- Lets one spool of electrical wire turn, and lifts out together with it.
- Spool: plastic, bore 20.3, width 30, mass 1.1 kg full.
- Datum: midway between two upright steel plates that carry the axle. The plates are 6.35 thick, and their middles lie 19 to either side.
- Each plate has an open notch 10.3 wide with a round floor.
- The next spool's axle uses the other half of the same plate, so neither may pass the plate's middle.
- The spool turns slowly, in starts and stops, and nobody oils it.
- The fitter changes spools by hand.
- 192 a year, in a dry workshop.

A dry bearing under 11 N asks for a slippery plastic, not for ball bearings. Acetal runs without oil both in the spool's bore and in the steel notches, and it turns cleanly from rod.

The body is 20 mm across, 0.3 mm less than the bore, so a spool slides on by hand. It is 31.15 mm long and has 0.25 mm to each plate. The body's shoulders therefore keep the axle in place endways, without clips.

The ends are 10 mm across and lie in the notches. Over both ends the axle measures 37.5 mm, so with the axle centred each stops 0.25 mm short of the plate's middle and leaves the other half to its neighbour. Slid against one plate, the axle brings that end just to the middle, with nothing to spare: each end is 3.175 mm long, and may be turned shorter but not longer. About 2.9 mm rests on each plate: 5.5 N on 10 x 2.9 mm is 0.2 N/mm².

The two ends are alike, so it can be put in either way round. It takes two chuckings.

The part in build123d (millimetres):

```python
"""Spool axle."""

from build123d import *

PLATE = 6.35
CHANNEL_PITCH = 38
SPOOL_AXLE = 20
SPOOL_STUB = 10


def barrel(d, z0, z1, *places, mode=Mode.ADD):
    with Locations(*[place * Pos(0, 0, (z0 + z1) / 2) for place in places or [Location()]]):
        Cylinder(d / 2, abs(z1 - z0), mode=mode)


CRADLE_GAP = CHANNEL_PITCH - PLATE

with BuildPart() as axle:
    barrel(SPOOL_AXLE, 0.25 - CRADLE_GAP / 2, CRADLE_GAP / 2 - 0.25)
    barrel(SPOOL_STUB, 0.25 - CHANNEL_PITCH / 2, CHANNEL_PITCH / 2 - 0.25)

result = axle.part
```
